If a bait boat fills with water, buoyancy high up under its cover helps to keep it afloat and upright. Each side of the cover is to carry at least half a litre; 300 pieces a year.

The place is the inside of a flat side panel, leaning inward at 40 degrees from upright. y is from the boat's centre line, z from the keel. The panel's middle is at y 176, z 236.
- Free area: 300 mm lengthwise, and from 32 mm below to 40 mm above the middle, measured up the slope. Free depth: 40 mm.
- A fixed bracket, 36 mm wide and halfway along the length, reaches out to y 137 at z 257 to 261. The cover is lifted off straight up past it.
- The piece is bonded on, gets wet, and must not soak up water. It carries no load but its own lift, about 6 N.

All that counts here is closed volume and low weight, so the piece is closed-cell foam, routed from sheet and bonded flat to the panel.

A block of 280 x 64 x 35 mm fits the free area when it sits 3 mm above the panel's middle. That is 0.63 litre.

The bracket spoils the plain block. At full width the upper inner edge would lie at about y 127, and the bracket reaches to y 137, so the cover would catch as it is lifted. A notch in the upper edge, 22 mm deep, moves the foam there back to about y 141. It is 60 mm wide for a 36 mm bracket, which leaves 12 mm at each end for a cover put on askew.

The notch costs 0.05 litre and leaves 0.58. Corners have a radius of 8 mm, which suits the router's cutter.

The model, in OpenSCAD:

```openscad
// Roof float. The notch passes the cover bracket.

$fn = 96;

FLOAT_R = 8;
ROOF_FLOAT = [280, 64, 35];
ROOF_FLOAT_NOTCH = [60, 22];

// Rounds the inner and outer corners alike.
module rounded(r) {
    offset(r = r) offset(r = -2 * r) offset(delta = r) children();
}

// Drawn lying flat, on z = 0.
module float_block(outline, thickness) {
    linear_extrude(height = thickness)
        rounded(FLOAT_R) polygon(outline);
}

length = ROOF_FLOAT[0];
width = ROOF_FLOAT[1];
thickness = ROOF_FLOAT[2];
gap = ROOF_FLOAT_NOTCH[0];
depth = ROOF_FLOAT_NOTCH[1];

half = [
    [gap / 2, width / 2 - depth],
    [gap / 2, width / 2],
    [length / 2, width / 2],
    [length / 2, -width / 2]
];

float_block(
    concat(half, [for (k = [len(half) - 1 : -1 : 0]) [-half[k][0], half[k][1]]]),
    thickness
);
```
